The front half of a UQD02 coolant plug enters a rack's socket, which seals on its outside and locks with balls. Distances are from the tip. The socket needs a 6.65 mm nose back to 9.6, then an 8.5 neck with a groove 6.9 across from 11.9 to 13.5. Inside slides a valve whose 3.52 head carries an O-ring 4.0 across with 1 mm cord. The front of the head must rest 0.5 behind the tip, which puts the shoulder of its 5.1 blade at 3.8, and it travels 7.1 back. From behind comes a tail with an M7 × 0.5 thread, its front at 16.1 and its 10.5 shoulder meeting this part at 20.9, before a 12.5 flange. Ahead of that shoulder the tail has an O-ring of 1 mm cord on a 6.2 seat, 1.5 long. Coolant is at 5 bar, 15 at proof; 40,000 a year.

Two seals run on this part, so it needs smooth, round, corrosion-proof surfaces: stainless 303, turned from bar, with the seal bore reamed.

The front bore is 3.6, which squeezes the valve's ring by 20%. It begins at a shoulder 3.8 behind the tip, which stops the valve. A 30° lead-in opens to 4.0, as wide as the free ring, so the ring is not shaved as it returns.

Behind the shoulder the chamber is 5.2. It guides the 5.1 blade and leaves 8.7 mm² round the open valve's 4.0 ring. The wall under the 6.65 nose is then 0.7, where 15 bar gives about 6 MPa.

The rear has the M7 × 0.5 thread and a 7.8 bore for the tail's ring, again at 20% squeeze, with a chamfered mouth. A 12.5 collar matches the tail's flange.

The part in FreeCAD (millimetres):

```python
"""Plug nose. z runs forward from the back of the tail's flange; the tip is at 23.1."""

from math import radians, tan
import FreeCAD as App
import Part
from FreeCAD import Vector

PLUG_FLANGE = 12.5
PLUG_NECK = 8.5
Z_JOINT = 2.2
PLUG_NOSE = 6.65
PLUG_GROOVE = 6.9
Z_TAIL = 7
Z_SEAT = 19.3
Z_TIP = 23.1
CHAMBER = 5.2
SEAT_BORE = 3.6
PLUG_THREAD = 7
PLUG_PITCH = 0.5


def turned(profile):
    """A solid of revolution about z, from (diameter, z) pairs."""
    points = [Vector(d / 2, 0, z) for d, z in profile]
    face = Part.Face(Part.makePolygon(points + points[:1]))
    return face.revolve(Vector(0, 0, 0), Vector(0, 0, 1), 360)


RING_ROOM = 7.8
RING_W = 1.5
BALL_GROOVE = [(PLUG_NECK, 12), (PLUG_GROOVE, 11.2), (PLUG_GROOVE, 9.6), (PLUG_NECK, 9.6)]
NOSE = [(PLUG_NOSE - 0.6, Z_TIP), (PLUG_NOSE, Z_TIP - 0.8), (PLUG_NOSE, 13.5), (PLUG_NECK, 12.6), *BALL_GROOVE,
        (PLUG_NECK, 4.7), (PLUG_FLANGE - 0.8, 4.7), (PLUG_FLANGE, 4.3), (PLUG_FLANGE, Z_JOINT)]
LEAD_IN, THREAD_END, THREAD_FLOOR = 0.34, Z_TAIL + 2 * PLUG_PITCH, Z_TAIL + 3.6 * PLUG_PITCH
MOUTH = [(RING_ROOM + 0.5, Z_JOINT), (RING_ROOM, Z_JOINT + 0.4)]  # leads the tail's O-ring in

core = PLUG_THREAD - PLUG_PITCH
inside = [*MOUTH, (RING_ROOM, Z_JOINT + RING_W), (PLUG_THREAD, Z_JOINT + RING_W), (PLUG_THREAD, THREAD_END),
          (core, THREAD_END), (core, THREAD_FLOOR), (CHAMBER, THREAD_FLOOR),
          (CHAMBER, Z_SEAT), (SEAT_BORE + 2 * LEAD_IN * tan(radians(30)), Z_SEAT), (SEAT_BORE, Z_SEAT + LEAD_IN),
          (SEAT_BORE, Z_TIP)]

result = turned(NOSE + inside)
Part.show(result)
```
